We need a nut that clamps a lock into a painted sheet-steel door and also earths the lock to that door. The lock's shank has an M22 x 1.5 male thread, interrupted by four flats 19.9 mm apart. The thread can be used from 1.5 to 12 mm behind the door's outer face, and doors are 1.5 to 7 mm thick. The cutout is 20.1 mm square with its corners on a 22.5 mm circle, so only outside that circle is there door metal to press on all the way round; along the square's sides it reaches up to 1.2 mm further in. In service the door's gasket pulls on the joint with 150 N. The fitter works from inside the cabinet with an ordinary spanner. Rooms are indoors but can be damp. Yearly need: 200,000.

A 7 mm door leaves 5 mm of thread, so a nut 3.5 mm thick fits with 1.5 mm to spare and still engages over two turns. It is blanked from S235 strip as a 27 mm hexagon, tapped, and zinc plated against damp.

Earthing needs sharp contact through paint. Six points, each 1.2 mm wide at its foot and 0.4 mm high, are coined on the door side. Each is thrown up by a shallow punch mark beside it. They stand on a 25.6 mm circle near the hexagon's corners, where there is most metal. Their inner edges clear the cutout's circle by about 0.9 mm, so every point lands on the door.

The thread's mouth opens to 22.6 mm on the door side, which is the end that starts onto the shank. The rear edges are bevelled by 0.4 mm.

The part in FreeCAD (millimetres):

```python
"""Nut."""

import math

import FreeCAD as App
import Part
from FreeCAD import Vector

THREAD_D = 22
NUT_AF, NUT_T, NUT_CORNER, NUT_ROLL, NUT_MOUTH_D = 27, 3.5, 2.5, 0.4, 22.6
DIMPLE_AT, DIMPLE_D, DIMPLE_DEPTH = 12.8, 2.4, 0.5
POINT_D, POINT_H, POINT_TURN = 1.2, 0.4, -8

ORIGIN, UP, DOWN = Vector(0, 0, 0), Vector(0, 0, 1), Vector(0, 0, -1)


def ball_radius(width, depth):
    """Of the punch that sinks a round dent."""
    return ((width / 2) ** 2 + depth ** 2) / (2 * depth)


def ring_of_six(shape, start=0):
    return [shape.rotated(ORIGIN, UP, start + 60 * i) for i in range(6)]


def nut_blank():
    r = NUT_AF / math.cos(math.pi / 6) / 2
    corners = [
        Vector(r * math.cos(math.radians(60 * i)), r * math.sin(math.radians(60 * i)), -NUT_T)
        for i in range(6)
    ]
    hexagon = Part.Face(Part.makePolygon(corners + corners[:1]))
    blank = hexagon.extrude(Vector(0, 0, NUT_T))
    upright = [e for e in blank.Edges if abs(e.Vertexes[0].Z - e.Vertexes[-1].Z) > NUT_T / 2]
    return blank.makeFillet(NUT_CORNER, upright)


def nut_coined(blank):
    """A plate with the nut's marks and points; the face toward the door is z = 0."""
    ball = ball_radius(DIMPLE_D, DIMPLE_DEPTH)
    punch = Part.makeSphere(ball, Vector(DIMPLE_AT, 0, ball - DIMPLE_DEPTH), Vector(0, -1, 0))
    point = Part.makeCone(POINT_D / 2, 0.15, POINT_H, Vector(DIMPLE_AT, 0, 0), UP)
    # each punch mark throws up an earthing point
    dimples = ring_of_six(punch)
    points = ring_of_six(point, POINT_TURN)
    rim = [e for e in blank.Edges if all(v.Z < -NUT_T + 0.01 for v in e.Vertexes)]
    return blank.makeChamfer(NUT_ROLL, rim).cut(dimples).fuse(points)


bore = Part.makeCylinder(THREAD_D / 2, NUT_T + 1, ORIGIN, DOWN)  # M22 x 1.5
mouth = Part.makeCone(NUT_MOUTH_D / 2, 0, NUT_MOUTH_D / 2, ORIGIN, DOWN)

result = nut_coined(nut_blank()).cut(bore.fuse(mouth)).removeSplitter()
Part.show(result)
```
